We need the side wall of a drone's tail boom: 200 a year, two per aircraft, the same piece turned over for the other side. It stands between two frame plates whose inner faces are 70 mm apart.

Datum: X runs rearward from the front corner, heights from mid-wall.
- X 0: a cross wall, turned 85.8° outboard; two 4 mm rivets 11 mm from the corner, at ±10.
- X 768.7: an arm fork's flank, turned 61.2° outboard; two M5 screws 15.7 mm from the corner, at ±14.
- X 119.7: a wing wall on the outboard face, two 4 mm rivets at ±10.
- Inboard face: brackets with 4 mm rivets at X 123.7, 139.7, 361.4 and 377.4, 23.5 mm below the middle.
- X 52: a cable bundle in a 42 mm bush.

The rear rotor puts in 340 N of shear; each of two bracket positions hangs 380 N on the wall. Outdoor use.

The wall carries shear, at most 2 x 380 - 340 = 420 N. Even at the 42 mm cable window, 28 mm of 1.2 mm sheet sees only 13 MPa. So thin 5052 does, laser cut and folded, and it bends to a 1.2 mm inside radius.

It is a channel, 70 mm high with 16 mm flanges, and 17 rivets join each flange to its plate at 46 mm pitch. Shear flow of 420/70 = 6 N/mm puts about 280 N on a rivet. The flanges point outboard, which leaves the inner face flat for the brackets.

Both ends run on as bent tongues, so the neighbours need no separate angles. The flanges stop 6 mm short of each bend, with rounded corners there. Eight 36 mm windows save weight. The bracket holes are repeated above the middle, so that one piece serves both sides.

The model, in FreeCAD:

```python
"""Boom web."""

import math

import FreeCAD as App
import Part
from FreeCAD import Vector

ROTOR_CIRCLE = 1100
ARM_LENGTH = 562  # rear arm, root hinge to rotor
BEARING_OF_ROTOR = 30  # right side, seen from the middle
HEADING = 57  # right side, along the tube
CLEAR = {3: 3.4, 4: 4.5, 5: 5.5, 6: 6.6}
FORK_H = 70
FORK_W = 52
WEB_T = 1.2
WEB_FLANGE = 16
WEB_BEND_R = 1.2
RIVET_HOLE = 4.1
RIVET_LINE = 8
RIVET_END = 10
RIVET_SPANS = 16
FRONT_WEB, WING_WEB, BOOM_WEB = (Vector(-176, 0, 0), 90), (Vector(-88, 285, 0), -84), (Vector(-175, 96.5, 0), -4.2)  # their flat backs: a point and a heading
FLANK_TONGUE, TAB = (26, 14, CLEAR[5], 7), (17, 10, RIVET_HOLE, 8)  # half, spread, hole, edge
FLANK_SCREW_X, TAB_REACH, TONGUE_R = -47, 11, 2
SETBACK = 6  # from a tongue's bend to the flanges
HANGER_SCREW, HANGER_RIVET = 12, (8, 11.5)  # in the angle that hangs a cradle rib on a boom web
WEB_WINDOW = 36
CABLE_WINDOW = 42
CABLE_WINDOW_AT = 52
WEB_WINDOWS = range(190, 700, 72)  # none opens on the busbars
BOX_X = 73
BOX_L = 228
BOX_PLAY = 0.5
RIB_T = 8
X, Y, Z = Vector(1, 0, 0), Vector(0, 1, 0), Vector(0, 0, 1)


def sin(degrees):
    return math.sin(math.radians(degrees))


def cos(degrees):
    return math.cos(math.radians(degrees))


def tan(degrees):
    return math.tan(math.radians(degrees))


def polar(r, degrees):
    return Vector(r * cos(degrees), r * sin(degrees), 0)


def round_both(points):
    """A closed outline from its right half."""
    return [*points, *((p[0], -p[1], *p[2:]) for p in reversed(points))]


RIB_X = (BOX_X - BOX_L / 2 - BOX_PLAY - RIB_T, BOX_X + BOX_L / 2 + BOX_PLAY)  # forward faces


def outline(points, x_dir, y_dir):
    """A face through (x, y) corners; a third number rounds that corner."""
    corners = [x_dir * p[0] + y_dir * p[1] for p in points]
    bends = []
    for i, p in enumerate(points):
        corner = corners[i]
        if len(p) == 3:
            r = p[2]
            back = (corners[i - 1] - corner).normalize()
            ahead = (corners[(i + 1) % len(corners)] - corner).normalize()
            half = math.degrees(back.getAngle(ahead)) / 2
            middle = corner + (back + ahead).normalize() * (r / sin(half) - r)
            bends.append((corner + back * (r / tan(half)), middle, corner + ahead * (r / tan(half))))
        else:
            bends.append((corner,))
    edges = []
    for i, bend in enumerate(bends):
        edges.append(Part.LineSegment(bends[i - 1][-1], bend[0]).toShape())
        if len(bend) == 3:
            edges.append(Part.Arc(*bend).toShape())
    return Part.Face(Part.Wire(edges))


def bore(d, depth, point, direction):
    """A hole's room, from a point on one face through to the other."""
    return Part.makeCylinder(d / 2, depth + 2, point - direction, direction)


def moved(point, distance, heading):
    return point + polar(distance, heading)


def crossing(a, b):
    """Where two lines of the plan meet; each is a point and a heading."""
    return moved(a[0], (b[0] - a[0]).cross(polar(1, b[1])).z / sin(b[1] - a[1]), a[1])


def along_boom(outward):
    """A line so far outboard of the right boom web's back."""
    return moved(BOOM_WEB[0], outward, BOOM_WEB[1] + 90), BOOM_WEB[1]


REAR_ROOT = moved(polar(ROTOR_CIRCLE, BEARING_OF_ROTOR), -ARM_LENGTH, HEADING)
FLANK_SCREWS = moved(moved(REAR_ROOT, FLANK_SCREW_X, HEADING), FORK_W / 2, HEADING + 90)
FRONT_CORNER = crossing(BOOM_WEB, FRONT_WEB)
REAR_CORNER = crossing(BOOM_WEB, (FLANK_SCREWS, HEADING))
WEB_LENGTH = (REAR_CORNER - FRONT_CORNER).Length  # from bend to bend
HANGER_POINTS = [crossing(along_boom(-HANGER_SCREW), (Vector(x + RIB_T / 2, 0, 0), 90)) for x in RIB_X]


def web_x(point):
    """How far along the web a point of the plan lies."""
    return (point - FRONT_CORNER).dot(polar(1, BOOM_WEB[1]))


def web_rivets():
    """From the web's first end."""
    start, end = SETBACK, WEB_LENGTH - SETBACK
    return [start + RIVET_END + (end - start - 2 * RIVET_END) * k / RIVET_SPANS for k in range(RIVET_SPANS + 1)]


def web_holes():
    """x, y and size of the windows in its back, and of the holes for its neighbours' rivets, which serve either side."""
    wing_x = web_x(crossing(WING_WEB, along_boom(WEB_T))) + TAB_REACH
    spread = TAB[1]
    hanger_y = FORK_H / 2 - HANGER_RIVET[1]
    mates = [(wing_x, side * spread, RIVET_HOLE) for side in (-1, 1)]
    mates += [(web_x(p) + k * HANGER_RIVET[0], side * hanger_y, RIVET_HOLE) for p in HANGER_POINTS for k in (-1, 1) for side in (-1, 1)]
    return [(x, 0, WEB_WINDOW) for x in WEB_WINDOWS] + [(CABLE_WINDOW_AT, 0, CABLE_WINDOW)] + mates


def tongue_root(half):
    """The rounded corners where a tongue leaves the web at the flanges' ends."""
    x = -SETBACK
    return outline(round_both([(x - 1, half + TONGUE_R + 1), (x, half + TONGUE_R + 1), (x, half, TONGUE_R), (x + TONGUE_R + 0.5, half)]), X, Y)


def make_tongue(tongue, turn, reach):
    """X outward from the bend; turn: the angle toward the flanges' side; reach: how far out its holes lie."""
    half, spread, hole, edge = tongue
    tip = polar(reach + edge, turn)
    face_tip = moved(tip, WEB_T, turn + 90)
    section = [(-SETBACK, 0), (0, 0, WEB_BEND_R + WEB_T), (tip.x, tip.y), (face_tip.x, face_tip.y),
               (-WEB_T * tan(turn / 2), WEB_T, WEB_BEND_R), (-SETBACK, WEB_T)]
    body = outline(section, X, Z).translated(Y * -half).extrude(Y * (2 * half))
    body = body.fuse(tongue_root(half).extrude(Z * WEB_T))
    normal = Vector(-sin(turn), 0, cos(turn))
    holes = [bore(hole, WEB_T, Vector(reach * cos(turn), side * spread, reach * sin(turn)), normal) for side in (-1, 1)]
    return body.cut(holes)


def make_boom_web():
    """A folded channel, riveted to both plates; its tongues are screwed to the forks and riveted to its neighbours."""
    outer, inner = FORK_H / 2, FORK_H / 2 - WEB_T
    half = [(outer, 0, WEB_BEND_R + WEB_T), (outer, WEB_FLANGE), (inner, WEB_FLANGE), (inner, WEB_T, WEB_BEND_R)]
    profile = outline(half + [(-p[0], *p[1:]) for p in reversed(half)], Y, Z)
    channel = profile.translated(X * SETBACK).extrude(X * (WEB_LENGTH - 2 * SETBACK))

    tab = make_tongue(TAB, 180 - (FRONT_WEB[1] - BOOM_WEB[1]), TAB_REACH)
    flank = make_tongue(FLANK_TONGUE, HEADING - BOOM_WEB[1], (FLANK_SCREWS - REAR_CORNER).Length)
    part = channel.multiFuse([tab.rotated(Vector(0, 0, 0), Z, 180), flank.translated(X * WEB_LENGTH)]).removeSplitter()

    holes = [bore(d, WEB_T, Vector(x, y, 0), Z) for x, y, d in web_holes()]
    holes += [bore(RIVET_HOLE, FORK_H, Vector(x, -outer, RIVET_LINE), Y) for x in web_rivets()]
    return part.cut(holes).removeSplitter()


result = make_boom_web()
Part.show(result)
```
